This member crosses the welded deck frame of a motion platform, which carries a cabin of up to 2,000 kg.

Requirements:
- It joins two parallel edge tubes, 70 mm square, whose facing sides are 1,690 mm apart. It is welded all round at both ends.
- Its top and underside lie flush with theirs.
- Shorter tubes and 15 mm plates are welded against its sides, so these must be flat.
- One foot of the cabin may rest anywhere on it: a quarter of the mass at 1.5 g, or 7.4 kN.
- The frame is painted after welding and used indoors.
- Quantity: 60 a year.

Flush faces and flat sides point to the same 70 mm square section as the edge tubes. I take S235 tube with a 5 mm wall and saw it square to 1,690 mm.

Take the foot's worst place, mid-span, with no help from the plates beside it. The moment is 7,400 x 1,690 / 4 = 3.1 million N mm. On a section modulus of about 24,800 mm³ that is 126 MPa, against a yield of 235.

Welding closes both ends, and the trapped air would blow through the last of the weld. A 6 mm vent, 120 mm from one end, lets it out. It is on the underside, away from the deck and from the middle of the span, and its mouth is broken 0.5 mm.

The part in build123d (millimetres):

```python
"""Cross tube."""

from build123d import *

EDGE_BREAK = 0.5  # on the vent's mouth
FRAME_W = 1830
TUBE, TUBE_WALL, TUBE_R = 70, 5, 8
VENT_D, VENT_AT = 6, 120  # vents for welding, on the underside
INNER_W = FRAME_W - 2 * TUBE
LOW = (Align.CENTER, Align.CENTER, Align.MIN)
HIGH = (Align.CENTER, Align.CENTER, Align.MAX)
CUT = Mode.SUBTRACT
FLIP = Rot(180, 0, 0)


def disc(d, z0, z1, mode=Mode.ADD):
    with Locations((0, 0, z0)):
        Cylinder(d / 2, z1 - z0, align=LOW, mode=mode)


def bore(d, z0, z1):
    disc(d, z0, z1, CUT)


def broken_mouth(d):
    Cone(d / 2, d / 2 + EDGE_BREAK, EDGE_BREAK, align=HIGH, mode=CUT)


length = INNER_W
mitred = False

with BuildPart() as part:
    with BuildSketch(Plane.YZ):
        RectangleRounded(TUBE, TUBE, TUBE_R)
        RectangleRounded(TUBE - 2 * TUBE_WALL, TUBE - 2 * TUBE_WALL, TUBE_R - TUBE_WALL, mode=CUT)
    extrude(amount=length / 2, both=True)
    if mitred:
        with BuildSketch():
            Trapezoid(length, TUBE, 45)
        extrude(amount=TUBE, both=True, mode=Mode.INTERSECT)
    with Locations((length / 2 - VENT_AT, 0)):
        bore(VENT_D, -TUBE / 2, 0)
        with Locations(Pos(0, 0, -TUBE / 2) * FLIP):
            broken_mouth(VENT_D)

result = part.part
```
